- Carries an LED fluorescence attachment between a microscope's stand and viewing head. 200 a year.
- Heights from its underside; x from the front cover's seam, y from the centre plane.
- Turret: 123.6 mm across, axis at x 21. Its cubes hang down to 7 mm and draw out forwards.
- Ring dovetail below, at x 54: 52 mm shoulder, 30 mm spigot, M3 screws at 20 mm radius.
- Bridge, bearing turret and head: underside at 54 mm, M4 screws at (-13, -57), (63, 52), (98, ±28), 3 mm dowels at (98, 40), (98, -20).
- Turret motor: 20 mm square, hangs from the bridge at (78.7, -37) down to 7.1 mm; its lead goes out to the rear under the bridge, at y -39.
- Lamp house behind: 32 mm tube, 24 mm up; M4 screws at y ±12, 46 mm up.
- Rear cover: starts at x 97.5, 103.4 mm wide inside, slides over the back of the housing.
- Front cover: held by 4 x 3 x 20 mm bar magnets at (-21, ±54); its seam must stop stray light.
- Top plate at 65.7 mm.
- Clamp key: x 54, -y side, 60.5 mm up.
- Load 40 N; width 150 mm at most.

One rigid body has to keep dovetail, bridge and lamp house in line, yet stay open in front for the cubes. I mill it from 6061-T6, because 200 a year do not pay for a casting die and steel would weigh nearly three times as much.

- Walls are 4 mm. Beside the turret a 126 mm well thins them to about 2.3 mm and gives the teeth 1.2 mm of clearance.
- The floor is 4.5 mm thick around the dovetail. With the side walls at most 32 mm outside its shoulder, 40 N gives 40 x 32 / (π x 52 x 4.5² / 6) = 2.3 MPa.
- The back wall is 10 mm thick, which leaves 3 mm on each side of the bridge's two M4 threads in it.
- The rim falls forward at 24° to a 2.5 mm floor, so cubes slide out above it. A 2 mm lip inside the cover's edge blocks stray light at the sides. It can't follow the slope across the nose, where the floor is flat: without a rib, light gets out there for about 70 mm through the 0.25 mm gap under the cover. The rib is 2 mm high and stands 0.5 mm inside the cover's 1.8 mm wall. It is 1.5 mm wide in the middle and widens into the lip at both ends, which leaves no narrow notch to mill. Its top rises with the lip's at the ends; under the cubes' way out it is at 4.5 mm and clears them by 2.5 mm.
- The well's rear corners have 8.5 mm radii, so a 16 mm cutter can reach 61 mm down.

The part in CadQuery (millimetres):

```python
"""Housing."""

from math import cos, radians, sin, tan
import cadquery as cq

SHEET, HEIGHT = 2.28, 68
WALL_TOP = HEIGHT - SHEET
SEAM_X = 97
NOSE_X = -43
FRONT_W, REAR_W = 132, 108
SIDE_R = (SEAM_X**2 + ((FRONT_W - REAR_W) / 2) ** 2) / (FRONT_W - REAR_W)
NOSE_R = 125
CORNER_R = 30
TURRET_X, PITCH_R, BEAM_Z = 21, 33, 24
AXIS_X = TURRET_X + PITCH_R
WALL, FLOOR, WELL_R = 4, 2.5, 63
PAD_X, PAD_Z, BAY_X, BAY_R, TONGUE_X, TONGUE_W = 22, 4.5, 93, 8.5, 103, 102.4
RIM_Z, RIM_ANGLE, RIM_Y, RIM_R = 18, 24, 63.2, 2
LIP_H, LIP_X, LIP_Y, LIP_R = 2, -1.5, 61.5, 5
LIP = [(-6, RIM_Y), (-23, 58.3), (-34, 45.5)]  # on the rim's slope
COVER_T = 1.8
RIB_GAP, RIB_W, RIB_R, RIB_Y = 0.5, 1.5, 80, 44  # nose rib: gap to the cover's wall, width, inner radius, half length
POST_AT = (-21, 54)
POST_Z = 4.5
POST_HOLE = 5.1
LEDGE_Z = 16.5  # foot of the pillar, top of the ribs behind the magnets
PILLAR, PILLAR_R, FAR_PILLAR_X = (-13, -57), 4.5, 69
BRIDGE_SCREWS = [PILLAR, (63, 52), (98, 28), (98, -28)]
DOWEL = (3, 10)
DOWEL_DEPTH = 6
DOWEL_TIGHT = 2.98
BRIDGE_DOWELS = [(98, 40), (98, -20)]
KEY_HOLE_D, KEY_Z = 5.5, 60.5
LEAD_Y, LEAD_NOTCH = -39, (8, 5)
BRIDGE_Z = 54
SPIGOT_D = 30
CONE_SCREW_R = 20
TUBE_D = 32
FLANGE_SCREWS = [(12, 46), (-12, 46)]


def polar(r, angle, x=0):
    return x + r * cos(radians(angle)), r * sin(radians(angle))


POSTS = [(POST_AT[0], s * POST_AT[1]) for s in (-1, 1)]
CONE_SCREWS = [polar(CONE_SCREW_R, a) for a in (0, 120, 240)]


def span(sketch, x0, x1, y0, y1, mode="a"):
    return sketch.push([((x0 + x1) / 2, (y0 + y1) / 2)]).rect(x1 - x0, y1 - y0, mode=mode).reset()


def disc(sketch, centre, r, mode="a"):
    return sketch.push([centre]).circle(r, mode=mode).reset()


def holes(body, plane, points, d, depth):
    """Holes into the face that `plane` lies on."""
    return body.copyWorkplane(plane).pushPoints(points).hole(d, depth)


def dowel_seats(body, plane, points):
    """Reamed for the press fit, and drilled on beyond it."""
    body = holes(body, plane, points, DOWEL_TIGHT, DOWEL_DEPTH)
    return holes(body, plane, points, DOWEL[0] - 0.2, DOWEL_DEPTH + 1)


def level(z):
    return cq.Workplane("XY", origin=(0, 0, z))


def plan(inset=0, end=SEAM_X):
    """Outline of housing and front cover: bowed sides, bowed nose, round corners."""
    outline = span(cq.Sketch(), NOSE_X - 1, end, -FRONT_W, FRONT_W)
    for side in (1, -1):
        outline = disc(outline, (0, side * (SIDE_R - FRONT_W / 2)), SIDE_R - inset, "i")
    outline = disc(outline, (NOSE_X + NOSE_R, 0), NOSE_R - inset, "i")
    return outline.vertices("<X").fillet(CORNER_R - inset).reset()


SLOPE = radians(RIM_ANGLE)
RIM_PLANE = cq.Plane(
    origin=(0, 0, RIM_Z), xDir=(cos(SLOPE), 0, sin(SLOPE)), normal=(-sin(SLOPE), 0, cos(SLOPE))
)


def above_rim(edge_x, lift, radius, y0, y1):
    """What lies ahead of the wall's front edge and `lift` above the rim's slope, from y0 to y1."""
    on_slope = lambda x: (x, RIM_Z + x * tan(SLOPE) + lift / cos(SLOPE))
    return (
        cq.Workplane("XZ", origin=(0, y1, 0))
        .polyline([on_slope(NOSE_X - 9), on_slope(edge_x), (edge_x, HEIGHT + 9), (NOSE_X - 9, HEIGHT + 9)])
        .close()
        .extrude(y1 - y0)
        .edges("|Y and >X")
        .edges("<Z")
        .fillet(radius)
    )


def prism(sketch, z0, z1):
    return level(z0).placeSketch(sketch).extrude(z1 - z0)


room = plan(WALL, TONGUE_X + 1)
room = span(room, NOSE_X - 1, 0, -LIP_Y, LIP_Y)
room = disc(room, (TURRET_X, 0), WELL_R).clean()

well = plan(WALL, BAY_X)
well = span(well, NOSE_X, TURRET_X, -FRONT_W, FRONT_W, "s")
well = span(well, 0, FAR_PILLAR_X, 0, FRONT_W, "s")
well = well.vertices(">X or >Y").fillet(BAY_R).reset()
well = disc(well, (TURRET_X, 0), WELL_R).clean()

floor = span(well.copy(), NOSE_X - 1, (FLOOR - RIM_Z) / tan(SLOPE), -FRONT_W, FRONT_W)
floor = span(floor, PAD_X, TONGUE_X, -FRONT_W, FRONT_W, "s").clean()
floor = floor.vertices(">X").fillet(BAY_R).reset()

ledge = span(room.copy(), NOSE_X, TURRET_X, 0, FRONT_W, "i")
ledge = span(ledge, NOSE_X - 1, PILLAR[0], -FRONT_W, FRONT_W)
ledge = disc(ledge, PILLAR, PILLAR_R, "s").clean()

foot = PILLAR[0] / cos(SLOPE) - 1
lip_top = (
    span(cq.Sketch(), 2 * NOSE_X, foot, -FRONT_W, FRONT_W)
    .push([(foot, s * (POST_AT[1] - PILLAR[1]) / 2) for s in (1, -1)])  # ribs that back the magnets
    .slot(-PILLAR[1] - POST_AT[1], 2 * PILLAR_R, angle=90, mode="s")
    .reset()
    .vertices(cq.selectors.BoxSelector((foot - 1, -POST_AT[1], -1), (foot + 1, POST_AT[1], 1)))
    .fillet(LIP_R)
    .reset()
)

# The cover sits on the sloping rim, outside a lip that keeps stray light in at the sides; a rib does so across the nose
rim = (
    cq.Workplane(RIM_PLANE)
    .moveTo(*LIP[0])
    .threePointArc(LIP[1], LIP[2])
    .lineTo(LIP[2][0], -LIP[2][1])
    .threePointArc((LIP[1][0], -LIP[1][1]), (LIP[0][0], -LIP[0][1]))
    .lineTo(LIP[0][0], -FRONT_W)
    .lineTo(2 * NOSE_X, -FRONT_W)
    .lineTo(2 * NOSE_X, FRONT_W)
    .lineTo(LIP[0][0], FRONT_W)
    .close()
    .extrude(LEDGE_Z)
)
above_lip = cq.Workplane(RIM_PLANE).workplane(offset=LIP_H).placeSketch(lip_top).extrude(LEDGE_Z)
above_floor = level(FLOOR).box(4 * FRONT_W, 4 * FRONT_W, 2 * HEIGHT, centered=(True, True, False))

# The nose rib is as high above the flat floor as the lip above the slope, and runs into the lip at both ends
rib_plan = span(cq.Sketch(), NOSE_X, 0, -RIB_Y, RIB_Y)
rib_plan = disc(rib_plan, (NOSE_X + NOSE_R, 0), NOSE_R - COVER_T - RIB_GAP, "i")
rib_plan = disc(rib_plan, (NOSE_X + COVER_T + RIB_GAP + RIB_W + RIB_R, 0), RIB_R, "s")
above_rib = above_lip.intersect(above_floor.translate((0, 0, LIP_H)))
nose_rib = prism(rib_plan, FLOOR - 1, LEDGE_Z).cut(above_rib)

housing = prism(plan(), 0, WALL_TOP).union(
    prism(span(cq.Sketch(), SEAM_X, TONGUE_X, -TONGUE_W / 2, TONGUE_W / 2), 0, BRIDGE_Z)
)
for sketch, z in ((room, BRIDGE_Z), (well, PAD_Z), (floor, FLOOR), (ledge, LEDGE_Z)):
    housing = housing.cut(prism(sketch, z, HEIGHT))
for tool in (above_lip, rim):
    housing = housing.cut(tool.intersect(above_floor))
housing = housing.union(nose_rib)
for side in (1, -1):
    housing = housing.cut(above_rim(LIP_X, LIP_H, LIP_R, *sorted((side * LIP_Y, side * FRONT_W))))
    housing = housing.cut(above_rim(0, 0, RIM_R, *sorted((side * RIM_Y, side * FRONT_W))))

housing = holes(housing, level(HEIGHT), POSTS, POST_HOLE, HEIGHT - POST_Z)
housing = holes(housing, level(PAD_Z), [(AXIS_X, 0)], SPIGOT_D, PAD_Z)
housing = holes(housing, level(PAD_Z), [(AXIS_X + x, y) for x, y in CONE_SCREWS], 3, PAD_Z)
housing = holes(housing, level(BRIDGE_Z), BRIDGE_SCREWS, 4, 10)
housing = dowel_seats(housing, level(BRIDGE_Z), BRIDGE_DOWELS)
key_side = cq.Workplane("XZ", origin=(0, -FRONT_W / 2, 0))
housing = holes(housing, key_side, [(AXIS_X, KEY_Z)], KEY_HOLE_D, 12)
back, thick = cq.Workplane("YZ", origin=(TONGUE_X, 0, 0)), TONGUE_X - BAY_X
housing = holes(housing, back, [(0, BEAM_Z)], TUBE_D, thick)
housing = holes(housing, back, FLANGE_SCREWS, 4, thick)
# the motor's lead is laid in from above, plug and all
housing = housing.cut(
    cq.Workplane("XY", origin=(TONGUE_X - thick / 2, LEAD_Y, BRIDGE_Z - LEAD_NOTCH[1])).box(
        thick, *LEAD_NOTCH, centered=(True, True, False)
    )
)

result = housing
```
